- Shuts the output end of a reducer inside a conveyor roller and holds its output bearing. Datum: the ring gear's end face; positions run outward.
- Housing: bore 42.2 mm, outside 44 mm, ending at 8.5. After fitting, three dents 120° apart are punched into it at 5.
- Bearing: 22 mm outside, 6 to 12, tight in this part.
- Inside, a carrier 27 mm across turns from 0 to 5.
- This part goes in together with the carrier and its three planets, which reach 7.25 mm ahead of the datum. They must find the ring gear's teeth by hand, before any press force acts.
- A turning hub begins at 16; a 13.2 mm shaft circlip turns at 12 to 13.
- Load: the inner end of a motor unit of under 1 kg.
- 20,000 a year; grease must stay in.

The planets have to be turned into mesh by feel, so the rim can't grip from the start. Its first 3.5 mm is a pilot of 42.15 mm, free in the 42.2 mm bore. A short taper then leads to the full 42.25 mm rim. It meets the bore about 4.5 mm from home, when the planets are already 2.7 mm into the ring gear.

I die cast the cover in A380 as a skirt, a 2.5 mm floor and a boss for the bearing. The skirt's end stops on the ring gear and leaves the carrier room to turn. The boss ends at 14 mm, 2 mm short of the hub, and its 18 mm opening clears the circlip.

The bearing seat is 21.985 mm with a shoulder on the outer side. Rim and seat are turned in one chucking, so the output shaft stays on the gears' axis. Three cast pockets, open outward for the die, receive the housing's dents and lock the cover in.

CAD program (build123d, mm):

```python
"""Gearbox cover. The first half of its rim is a loose pilot: the planets are in mesh before the press begins."""

from collections import namedtuple
from math import cos, radians, sin, tan
from build123d import *

PRESS = 0.05
SLIP = 0.05
BORE_PRESS = 0.015
WALL = 2.5
ROUND = 1
DRAFT = 3
CHAMFER, LEAD, LEAD_DROP = 0.5, 1, 0.3
Bearing = namedtuple("Bearing", "name bore d width ring")
OUTPUT_BEARING = Bearing("ball bearing 6900-2Z C3", 10, 22, 6, 13.8)
SHOULDER = 2
HOUSING_D = 44
COVER_SEAT = 42.2
FLANGE_T = 2
SPIGOT_L = 7.5
GRIP_L = 4.5
CARRIER_T = 5
COLLAR_T = 1
Dent = namedtuple("Dent", "d bore punch depth")
DENTS = 3
COVER_STAKE = Dent(HOUSING_D, COVER_SEAT, 1.5, 0.8)
STAKE_IN = 3.5
COVER_L = CARRIER_T + COLLAR_T + WALL
GROOVE_Z = CARRIER_T + COLLAR_T + OUTPUT_BEARING.width


def lean(height, angle=DRAFT):
    return height * tan(radians(angle))


def half_section(*corners):
    """The face to revolve about z: corners (r, z), or (r, z, fillet)."""
    with BuildSketch() as section:
        with BuildLine():
            Polyline([c[:2] for c in corners], close=True)
        make_face()
        for r, z, radius in (c for c in corners if len(c) == 3):
            fillet(section.vertices().sort_by_distance((r, z, 0))[0], radius)
    return Plane.XZ * section.sketch


def dent_centres(dent, z):
    return [Pos(0, 0, z) * place for place in PolarLocations(dent.d / 2 + dent.punch - dent.depth, DENTS).local_locations]


def pockets(dent, z, way):
    """Cast pockets that take a ring of dents; they open along z, the given way."""
    r = dent.punch + (dent.d - dent.bore) / 2
    x, y, length = r * cos(radians(DRAFT)), r * sin(radians(DRAFT)), SPIGOT_L
    with BuildPart() as pocket:
        with BuildSketch(Plane.XZ):
            with BuildLine():
                TangentArc((0, -way * r), (x, -way * y), tangent=(1, 0))
                Polyline((x, -way * y), (x + lean(length + y), way * length), (0, way * length), (0, -way * r))
            make_face()
        revolve()
    return [place * pocket.part for place in dent_centres(dent, z)]


rim, seat, floor, top = (COVER_SEAT + PRESS) / 2, (OUTPUT_BEARING.d - BORE_PRESS) / 2, COVER_L - WALL, GROOVE_Z + FLANGE_T
with BuildPart() as cover:
    revolve(half_section(
        (seat - SHOULDER, top), (seat - SHOULDER, GROOVE_Z), (seat, GROOVE_Z), (seat, floor + CHAMFER), (seat + CHAMFER, floor),
        (rim - WALL - lean(floor), floor, ROUND), (rim - WALL, 0), (rim - LEAD_DROP, 0), (rim - SLIP, LEAD), (rim - SLIP, GRIP_L - LEAD),
        (rim, GRIP_L), (rim, COVER_L), (seat + WALL + lean(top - COVER_L), COVER_L, ROUND), (seat + WALL, top, ROUND)))
    add(pockets(COVER_STAKE, COVER_L - STAKE_IN, 1), mode=Mode.SUBTRACT)

result = cover.part
```
